Objects held in a robotic hand press on the palm below the little finger, where a soft, non-slip and replaceable face is wanted, resistant to oil. It lies on the front of a rigid palm segment, 11 mm before the axis about which the segment rolls; the free face begins 24.8 mm above the wrist, is 29 to 32 mm long, and its outer side runs from 11 mm off the axis at the foot to 16 mm at the top. At full roll the fixed palm's edge comes close, so nothing may reach nearer than 1 mm to the axis, measured across the face, and four M1.6 screws near the top, with heads 0.7 mm below the face, must stay reachable for service; 500 a year.

A thin sheet of NBR is enough here, since the segment behind it is rigid. It is pressed in a simple mould.

The pad is 1.6 mm thick: 0.6 mm lies in a recess, which holds the edges against peeling, and 1 mm stands proud to meet the object first. The heads lie 0.1 mm below the recess floor, so the pad lies flat over them. It covers the two outer ones whole, but not the two next to the axis: 1.1 mm of the lower head's 2.4 mm, and 0.3 mm of the upper one's, stay outside its inner edge. The 1 mm kept free for full roll leaves no room to cover them; they lie 1.7 mm below the pad's face, out of an object's way. Their counterbores also break the recess's rim and floor, so there the edge lies free, for 2.6 mm at the lower one and 1.9 mm at the upper, and only the tape beside them keeps it down: it may start to peel here. Tape holds it, and it peels off to reach them.

The outline widens with the segment, from about 7 mm at the foot to 13.5 mm at the top, and is about 29 mm long. Its inner edge keeps 2.1 mm from the axis at the foot and 1.2 mm at the top, outside the 1 mm that the fixed palm needs at full roll.

Arched waves, 4.4 mm apart and 0.55 mm deep, give the face edges to grip with. At their deepest, about 1 mm of rubber remains.

The part in FreeCAD (millimetres):

```python
"""Segment pad. z runs up from the wrist; the roll axis stands at x = -26.3, y = 0, and the pad's face looks toward -y."""

import math
import FreeCAD as App
import Part
from FreeCAD import Vector

KNUCKLES = {"index": (27.5, 77.5, 3.5), "middle": (7, 88, 0), "ring": (-14, 81, -3.5), "little": (-35.5, 65.5, -9)}  # x, z, fan angle
ROLL_X = -26.3
PALM = ((-2, -26, 27.8, -17.3, 10, 10), (6, -30.5, 31.4, -15.6, 10, 9.5), (16, -34.8, 37, -13.5, 9, 6), (25, -37.4, 37.8, -11.4, 7, 4.5),
        (30, -38.6, 37.9, -11, 5.5, 4.5), (34, -39.4, 37.8, -11, 4.5, 4.5), (40, -40.4, 37.2, -11, 3.5, 4.5), (47, -41.4, 34.8, -11, 3, 4.5), (56, -42.8, 35.5, -11, 2.5, 4.5),
        (70, -45, 36.6, -11, 2.5, 4.5), (98, -46, 37.4, -11, 2.5, 4.5))
PALM_BACK = 14
FLOOR_Y = -8
SEGMENT_FOOT = 24.8
EDGE_DROP = {"index": 10.5, "middle": 9.5, "ring": 10.3, "little": 10.3}  # the palm's front edge, below each knuckle
PAD_SINK, PAD_PROUD, PAD_BORDER = 0.6, 1, 1.2
PAD_MIDDLE = {"palm": 60, "heel": 12, "segment": 48}
WAVE_CENTRE, WAVE_PITCH, WAVE_WIDTH, WAVE_DEPTH = (-50, 105), 4.4, 3.8, 0.55


def outline(*corners):
    """A closed wire in XY through corners (u, v, radius)."""
    points, runs = [Vector(c[0], c[1], 0) for c in corners], []
    for k, here in enumerate(points):
        back, ahead = (points[k - 1] - here).normalize(), (points[(k + 1) % len(points)] - here).normalize()
        radius, half = corners[k][2], back.getAngle(ahead) / 2
        reach = radius / math.tan(half)
        crown = here + (back + ahead).normalize() * (radius / math.sin(half) - radius)
        runs.append((here + back * reach, crown, here + ahead * reach))
    edges = []
    for (start, crown, end), (following, _, _) in zip(runs, runs[1:] + runs[:1]):
        edges.append(Part.Arc(start, crown, end).toShape())
        edges.append(Part.LineSegment(end, following).toShape())
    return Part.Wire(edges)


def between(rows, at):
    """A row on the curves that pass through the given rows and never overshoot them."""
    steps = [b[0] - a[0] for a, b in zip(rows, rows[1:])]
    rates = [[(v - u) / h for u, v in zip(a, b)] for a, b, h in zip(rows, rows[1:], steps)]
    slopes = [rates[0], *([2 * p * q / (p + q) if p * q > 0 else 0 for p, q in zip(a, b)] for a, b in zip(rates, rates[1:])), rates[-1]]
    k = max([0] + [i for i in range(len(steps)) if rows[i][0] <= at])
    h = steps[k]
    t = (at - rows[k][0]) / h
    return [(1 + 2 * t) * (1 - t) ** 2 * a + t * (1 - t) ** 2 * h * p + t * t * (3 - 2 * t) * b + t * t * (t - 1) * h * q
            for a, b, p, q in zip(rows[k], rows[k + 1], slopes[k], slopes[k + 1])]


def at_knuckle(finger, across, along, *radius):
    """(x, z) of a point given from a knuckle, across and along its finger."""
    x, z, fan = KNUCKLES[finger]
    s, c = math.sin(math.radians(fan)), math.cos(math.radians(fan))
    return (x + across * c + along * s, z - across * s + along * c, *radius)


def palm_row(z):
    return between(PALM, z)[1:]


def palm_body(inset=0):
    """The smooth solid that frame, covers and pads are cut from."""
    sections = []
    for z in range(PALM[0][0], PALM[-1][0] + 1, 4):
        x0, x1, front, front_r, back_r = palm_row(z)
        x0, x1, front, back, front_r, back_r = x0 + inset, x1 - inset, front + inset, PALM_BACK - inset, front_r - inset, back_r - inset
        section = outline((x0, front, front_r), (x1, front, front_r), (x1, back, back_r), (x0, back, back_r))
        sections.append(section.translated(Vector(0, 0, z)))
    return Part.makeLoft(sections, True, False, False, 8)


def segment_pad_outline():
    drop = -EDGE_DROP["little"] - PAD_BORDER
    right = ROLL_X - 1.3 - 0.8
    return outline((-35.4, SEGMENT_FOOT + PAD_BORDER, 1.5), (right, SEGMENT_FOOT + PAD_BORDER, 1.5), (right + 0.9, at_knuckle("little", 7, drop)[1], 1.5),
                   at_knuckle("little", -7.4, drop, 1.5), (-38.6, 38, 20))


def pad_blank(sketch, z):
    """A palm pad's outside, with waves that run round a point outside the palm, beyond the little finger's knuckle; z is the height at which the waves' plane is laid on the pad's face."""
    slope = (palm_row(z + 4)[2] - palm_row(z - 4)[2]) / 8
    centre = Vector(WAVE_CENTRE[0], palm_row(z)[2] - PAD_PROUD + slope * (WAVE_CENTRE[1] - z), WAVE_CENTRE[1])
    normal = Vector(0, -1, slope).normalize()
    radius = ((WAVE_WIDTH / 2) ** 2 + WAVE_DEPTH ** 2) / (2 * WAVE_DEPTH)
    reach = [math.dist(WAVE_CENTRE, (v.X, v.Y)) for v in sketch.Vertexes]
    half = 2.15
    rim = radius - WAVE_DEPTH - math.sqrt(radius ** 2 - half ** 2)
    waves = []
    for k in range(int(min(reach) / WAVE_PITCH) + 1, int(max(reach) / WAVE_PITCH)):
        start, bottom, end, top_end, top_start = [
            centre + Vector(k * WAVE_PITCH + u, 0, 0) + normal * v
            for u, v in ((-half, rim), (0, -WAVE_DEPTH), (half, rim), (half, 1), (-half, 1))]
        profile = Part.Wire([Part.Arc(start, bottom, end).toShape(),
                             Part.LineSegment(end, top_end).toShape(),
                             Part.LineSegment(top_end, top_start).toShape(),
                             Part.LineSegment(top_start, start).toShape()])
        waves.append(Part.Face(profile).revolve(centre, normal, -90))

    # the sketch is drawn in (x, z)
    upright = sketch.rotated(Vector(0, 0, 0), Vector(1, 0, 0), 90).translated(Vector(0, -30, 0))
    part = Part.Face(upright).extrude(Vector(0, FLOOR_Y + 30, 0))
    part = part.common(palm_body(-PAD_PROUD))
    return part.cut(waves)


sketch = segment_pad_outline()
z = PAD_MIDDLE["segment"]

result = pad_blank(sketch, z).cut(palm_body(PAD_SINK))
Part.show(result)
```
